- This shaft opens both valves of a 3,000 rpm single-cylinder diesel and drives its injection pump. It turns at 1,500 rpm, against the crank.
- Distances run along the axis from the front bearing's outer face. Two 6202 bearings (15 bore, 11 wide) start at 0 and 130.5 mm.
- The drive gear (20 bore, 13 wide, 38 hub) starts at 115. Its 6 x 6 x 12 key points at the tappets at firing top dead centre.
- Flat tappets: inlet at 42, exhaust at 84; they rest 14 from the axis and lift 7.
- Pump roller, 12 across: at 21, 50 degrees past the tappets in the direction of rotation. Its centre rests 18 from the axis and lifts 7.
- Full lift, in crank degrees after firing: pump 50, exhaust 250, inlet 470.
- Loads: pump 30 MPa x 38.5 mm² = 1.15 kN; exhaust tappet 110 + 380 + 420 N (spring, gas, inertia) = 0.9 kN.
- Room: radius 25 at the tappets, 15 between 49 and 77.
- Oil splash, about 100 °C. 3,000 a year.

Three cams at set angles, a gear seat and two bearing seats have to stay in line, so the shaft is one C45 forging. The cams are milled and induction-hardened, because tappets and roller rub or roll on them. The bearing and gear seats are ground.

- **Cams:** base radii are 14 for the valves and 12 for the pump, with 7 lift and a 5 mm nose. The flanks bulge at radius 100, since a flat tappet would bridge a hollow flank. The cams are 12 wide at the middle, and their sides lean 4 degrees to leave the dies.
- **Shank:** it stays as forged, 20 across, which gives the front bearing a shoulder. Beside the exhaust cam it sees 359 N x 72.5 mm / 785 mm³ = 33 MPa.
- **Gear end:** a 37 mm collar stops the gear. Behind it the steps fall from 20.03 to 19 to 15.01, so gear and bearing slide on from the rear. The gear sits 0.03 tight, and the key fixes the timing.

The part in CadQuery (millimetres):

```python
"""Camshaft, at firing top dead centre. The front bearing's outer face is at x = -185, and the tappets lie toward +z."""

from math import acos, atan2, cos, degrees, hypot, radians, sin, tan
import cadquery as cq

CYL_X = -122
CASE_X = -185
JOINT_X = -55
GASKET_T = 0.5
LID_X = JOINT_X + GASKET_T
TIMING_X = -70
GEAR_W = 13
CAM_BASE, CAM_NOSE, LIFT, FUEL_BASE = 14, 5, 7, 12
LOBE_ANGLES = (325, 215)  # inlet, exhaust, at firing top dead centre
PUMP_X = -164
PUMP_ANGLE = 40
FUEL_LEAD = 25
VALVE_DX = 21


def polar(r, angle, about=(0, 0)):
    return about[0] + r * cos(radians(angle)), about[1] + r * sin(radians(angle))


def cheek(r, start, end, draft=4):
    """A forged round plate, between two x where the dies part and thinner toward its edges."""
    slope = radians(draft)
    reach = r + 1
    fall = reach * tan(slope)
    # the parting ridge is rounded to a radius of 6
    dx, dy, top = 6 * tan(slope) * sin(slope), 6 * sin(slope), 6 / cos(slope) - 6
    plan = (
        cq.Workplane("XY", origin=(0, 0, -200))
        .moveTo(start + dx, dy)
        .threePointArc((start + top, 0), (start + dx, -dy))
        .lineTo(start + fall, -reach)
        .lineTo(end - fall, -reach)
        .lineTo(end - dx, -dy)
        .threePointArc((end - top, 0), (end - dx, dy))
        .lineTo(end - fall, reach)
        .lineTo(start + fall, reach)
        .close()
        .extrude(400)
    )
    return (
        cq.Workplane("YZ", origin=(start - 1, 0, 0))
        .circle(r)
        .extrude(end - start + 2)
        .intersect(plan)
        .edges("not %LINE")
        .fillet(2.5)
    )


FORGE_BLEND = 2
VALVE_X = (CYL_X - VALVE_DX, CYL_X + VALVE_DX)
KEY_W = 6
KEY_L = 12
SHAFT_SEAT_D, COLLAR_R, KEY_DEPTH = 20, 18.5, 3.5
SHAFT_R = 10
JOURNAL_R = 15.01 / 2  # 6202 journals k5
SEAT_R = (SHAFT_SEAT_D + 0.03) / 2
EDGE = 0.5


def lobe_cutter(x, base, angle, flank=100):
    """The space around a cam of base circle, two flank arcs and nose, for a flat tappet."""
    reach = base + LIFT - CAM_NOSE
    opens = 180 - degrees(acos(((flank - base) ** 2 + reach ** 2 - (flank - CAM_NOSE) ** 2) / (2 * (flank - base) * reach)))
    centre = polar(base - flank, opens)
    nose = degrees(atan2(-centre[1], reach - centre[0]))
    nose_end, side, side_end = [polar(flank, a, centre) for a in (nose, (nose + opens) / 2, opens)]
    return (
        cq.Workplane("YZ", origin=(x - LOBE_W / 2 - 1, 0, 0))
        .circle(25)
        .moveTo(nose_end[0], -nose_end[1])
        .threePointArc((reach + CAM_NOSE, 0), nose_end)
        .threePointArc(side, side_end)
        .threePointArc((-base, 0), (side_end[0], -side_end[1]))
        .threePointArc((side[0], -side[1]), (nose_end[0], -nose_end[1]))
        .close()
        .extrude(LOBE_W + 2)
        .rotate((0, 0, 0), (1, 0, 0), angle)
    )


LOBE_W = 12
LOBES = [(PUMP_X, FUEL_BASE, PUMP_ANGLE + FUEL_LEAD)] + [(x, CAM_BASE, angle) for x, angle in zip(VALVE_X, LOBE_ANGLES)]

# Two journals, the forged waist and collar, and the gear's seat
seat_end, rear, tail = TIMING_X + GEAR_W, LID_X - 0.2, LID_X + 11
shaft = (
    cq.Workplane("XY")
    .polyline([
        (CASE_X, 0),
        (CASE_X, JOURNAL_R - EDGE),
        (CASE_X + EDGE, JOURNAL_R),
        (CASE_X + 11, JOURNAL_R),
        (CASE_X + 11, SHAFT_R),
        (TIMING_X - 8, SHAFT_R),
        (TIMING_X - 2.5, COLLAR_R),
        (TIMING_X, COLLAR_R),
        (TIMING_X, SEAT_R),
        (seat_end, SEAT_R),
        (seat_end, 9.5),
        (rear - EDGE, 9.5),
        (rear, 9.5 - EDGE),
        (rear, JOURNAL_R),
        (tail - EDGE, JOURNAL_R),
        (tail, JOURNAL_R - EDGE),
        (tail, 0),
    ])
    .close()
    .revolve(360, (0, 0, 0), (1, 0, 0))
    .edges(cq.selectors.NearestToPointSelector((TIMING_X - 8, 0, 0)))
    .fillet(2)
    .edges(cq.selectors.NearestToPointSelector((TIMING_X - 2.5, 0, 0)))
    .fillet(1)
)

for x, base, angle in LOBES:
    plate = cheek(base + (LIFT + 3) / 2, x - LOBE_W / 2, x + LOBE_W / 2)
    shaft = shaft.union(plate.translate((0, *polar(LIFT / 2, angle))))


def at_cheek_root(edge):
    """Whether an edge is where a cheek meets the shaft."""
    p = edge.positionAt(0.5)
    return (
        edge.geomType() != "LINE"
        and CASE_X + 12 < p.x < VALVE_X[1] + LOBE_W
        and abs(hypot(p.y, p.z) - SHAFT_R) < 0.01
    )


shaft = shaft.edges().filter(at_cheek_root).fillet(FORGE_BLEND)

key_seat = (
    cq.Workplane("XY", origin=(TIMING_X + GEAR_W / 2, 0, SHAFT_SEAT_D / 2 - KEY_DEPTH))
    .slot2D(KEY_L, KEY_W)
    .extrude(KEY_DEPTH + 3)
)
shaft = shaft.cut(key_seat)

for x, base, angle in LOBES:
    shaft = shaft.cut(lobe_cutter(x, base, angle))

result = shaft
```
